This is the core of a driven wheel on an indoor transport vehicle; 240 a year. Distances run outward from the wheel's inner face.

An elastic tyre with a 150 mm bore, 50 mm wide, is moulded round it. Inside it holds a lip seal, 75 mm outside and 8 mm wide, from 0 to 8, and two ball bearings, 80 mm outside and 16 mm wide, from 8 to 40. The bearings' outer rings turn under the load and must not creep, even at 60 °C. They go in from the outer side.

Torque arrives through six steel pins, 8 mm thick and 24 mm long, on a 100 mm circle. They must stand 8 mm out of the outer face, at 50. Peak torque is 64 N m, and the wheel carries up to 2.7 kN.

Aluminium 6061-T6 keeps a 35 mm thick ring light. All the seats are round and share one axis, so it is turned from bar.

The bearing seat is 79.95 mm, 0.05 mm tight. Aluminium grows more than the steel rings: 11 × 10⁻⁶ × 80 × 40 K takes away 0.035 mm at 60 °C, which leaves 0.015 mm. But R7 lets the seat reach 79.968 mm, and a ring may measure only 79.987 mm: that pair is 0.019 mm tight when cold and 0.016 mm loose at 60 °C. The press fit alone doesn't rule out creep, so the outer rings are also set in retaining compound, which holds them where the fit lets go. It is spread thinly on the seat, to keep it out of the bearings, and cures before the wheel runs. The 75 mm seal seat is narrower than the bearings, and the step between the two, at 8 mm, is their inner stop. A circlip groove at 40 mm closes the other side.

Each pin passes on 64 / (6 × 0.05) = 213 N. The pins are pressed into blind holes 16 mm deep and 0.03 mm tight, which leaves 8 mm standing out. On the 100 mm circle, the holes keep 4 mm of metal to the circlip groove. The outside is a plain 150 mm cylinder, the full 50 mm wide, for the tyre.

The part in CadQuery (millimetres):

```python
"""Wheel hub."""

import cadquery as cq

DOWEL_TIGHT = 0.03
WHEEL_W = 50
HUB_D = 150
SEAL = (60, 75, 8)
WHEEL_BEARING = (50, 80, 16)
HUB_GROOVE = (83.5, 2.65)
DRIVE_FLANGE = (124, 7)
DRIVE_CIRCLE = 100
DRIVE_PIN = (8, 24)
DRIVE_GAP = 1


def turn(outline):
    """Revolves an outline of (diameter, z) about z."""
    return cq.Workplane("XZ").polyline([(d / 2, z) for d, z in outline]).close().revolve(360, (0, 0, 0), (0, 1, 0))


HUB_SEAT = WHEEL_BEARING[1] - 0.05  # R7, with retaining compound: the outer rings turn under the load, and the fit alone can come loose when the aluminium is warm
HUB_INSIDE = [(HUB_SEAT + 1.6, WHEEL_W), (HUB_SEAT, WHEEL_W - 0.8), (HUB_SEAT, SEAL[2]), (SEAL[1], SEAL[2]), (SEAL[1], 0.8), (SEAL[1] + 1.6, 0)]
HUB_CLIP, DRIVE_PIN_DEPTH = SEAL[2] + 2 * WHEEL_BEARING[2], DRIVE_PIN[1] - DRIVE_GAP - DRIVE_FLANGE[1]

groove = cq.Workplane("XY", origin=(0, 0, HUB_CLIP)).circle(HUB_GROOVE[0] / 2).extrude(HUB_GROOVE[1])

result = (
    turn(HUB_INSIDE + [(HUB_D, 0), (HUB_D, WHEEL_W)])
    .cut(groove)
    .faces(">Z")
    .workplane(origin=(0, 0, 0))
    .polarArray(DRIVE_CIRCLE / 2, 30, 360, 6)
    .hole(DRIVE_PIN[0] - DOWEL_TIGHT, DRIVE_PIN_DEPTH)
)
```
